Design the piece that hangs a plastic gear motor under the 3 mm deck of a small indoor robot. It sits against the flat inner face of the gear case. Take the point midway between the case's two M3 through holes as datum; they lie 8.75 mm above and below it.

A 5 mm boss, 1.5 high, stands on that face level with the datum and 8 mm toward the front. The front is to the left on one motor and to the right on the other, and one design must serve both. The motor's socket begins 20 mm from the datum on the same side as the boss.

The deck's underside is 12.5 mm up. It has 3.4 mm holes at ±9.5 mm, 8.5 inboard of the case face, and 3.5 mm holes at ±17.5 mm, 0.75 inboard. Screws go in from above and from outside the case; nobody can reach a nut. The wheel, in line with the boss and 24 mm outboard of the face, pushes up with 46 N at worst. It must hold the axle square within half a degree. We need 4,000 a year.

The wheel's push bends this piece where it turns under the deck: 46 N x 24.75 mm = 1,140 N mm. Two tabs, each 10 mm wide in 1.5 mm sheet, give 7.5 mm³, so 152 MPa if they share the load evenly. S235 steel carries that with a yield of 235. I laser-cut the blank, fold both tabs in one stroke and zinc plate it.

All four screw holes are tapped M3, since nuts can't be reached. Slots beside each tab run 1.5 mm past the start of the bend, so the fold doesn't tear the leg.

Squareness comes from two upright tongues, 35 mm apart, that stand in the 3.5 mm deck holes. Each can shift about 0.15 mm either way, which is 0.5 degrees at most. Their tips are chamfered to find the holes. A 5.2 mm pilot hole on each side of the datum lets the same piece fit either motor; one stays empty. The leg narrows toward the bottom, where only the lower screw needs it.

The model, in build123d:

```python
"""Bracket. The origin is the datum, on the case face; y runs up to the deck and z inboard. All four screw holes are tapped M3."""

from build123d import *

PLATE_T = 3
AXLE_DROP = 15.5
M3 = 3
MOUNT_X, MOUNT_PITCH = -8, 17.5  # the case's two M3 holes: 8 behind its boss, 17.5 apart; here they are at x = 0
PILOT_D = 5
PILOT_PLAY = 0.2
BRACKET_T, BRACKET_BEND, BRACKET_TOE = 1.5, 1.5, 4
TAB_PITCH, TAB_W, TAB_REACH, TAB_HOLE, RELIEF_W, RELIEF_DEPTH = 19, 10, 13, 8.5, 1.5, 4.5
TONGUE_W = 3
TONGUE_H = 2.5
TONGUE_LEAD = 0.5
TONGUE_PITCH = TAB_PITCH + TAB_W + 2 * RELIEF_W + TONGUE_W
BRACKET_TOP = AXLE_DROP - PLATE_T
BRACKET_SHOULDER = 6


def bracket_leg(top):
    """The upright leg with its two tongues, up to where its two tabs begin. It has a pilot hole for either side of the robot."""
    inner, outer, half = (TAB_PITCH - TAB_W) / 2, (TAB_PITCH + TAB_W) / 2, (TONGUE_PITCH + TONGUE_W) / 2
    root, tip, toe = BRACKET_TOP - RELIEF_DEPTH, BRACKET_TOP + TONGUE_H, -MOUNT_PITCH / 2 - BRACKET_TOE
    side = [(BRACKET_TOE, toe), (half, BRACKET_SHOULDER), (half, tip), (half - TONGUE_W, tip), (half - TONGUE_W, root), (outer, root), (outer, top),
            (inner, top), (inner, root), (inner - RELIEF_W, root), (inner - RELIEF_W, BRACKET_TOP)]
    with BuildSketch() as leg:
        Polygon(*side, *[(-x, y) for x, y in reversed(side)], align=None)
        for height, radius in ((toe, 2.5), (BRACKET_SHOULDER, 2), (root, 0.5), (BRACKET_TOP, 1)):
            fillet(leg.vertices().filter_by(lambda v: abs(v.Y - height) < 0.01), radius)
        chamfer(leg.vertices().filter_by(lambda v: abs(v.Y - tip) < 0.01), TONGUE_LEAD)
        with GridLocations(-2 * MOUNT_X, 0, 2, 1):
            Circle((PILOT_D + PILOT_PLAY) / 2, mode=Mode.SUBTRACT)
    return leg.sketch


outer = BRACKET_BEND + BRACKET_T
with BuildPart() as bracket:
    extrude(bracket_leg(BRACKET_TOP - outer), amount=BRACKET_T)
    with GridLocations(0, MOUNT_PITCH, 1, 2):
        Hole(M3 / 2)
    for x in (-TAB_PITCH / 2, TAB_PITCH / 2):
        with BuildSketch(Plane.YZ.offset(x)):
            with Locations((BRACKET_TOP - outer, outer)):
                Circle(outer)
                Circle(BRACKET_BEND, mode=Mode.SUBTRACT)
                Rectangle(outer, outer, align=(Align.MIN, Align.MAX), mode=Mode.INTERSECT)
        extrude(amount=TAB_W / 2, both=True)
        with BuildSketch(Plane.XZ.offset(-BRACKET_TOP)) as tab:
            with Locations((x, outer)):
                Rectangle(TAB_W, TAB_REACH - outer, align=(Align.CENTER, Align.MIN))
            fillet(tab.vertices().group_by(Axis.Y)[-1], 2)
            with Locations((x, TAB_HOLE)):
                Circle(M3 / 2, mode=Mode.SUBTRACT)
        extrude(amount=BRACKET_T)

result = bracket.part
```
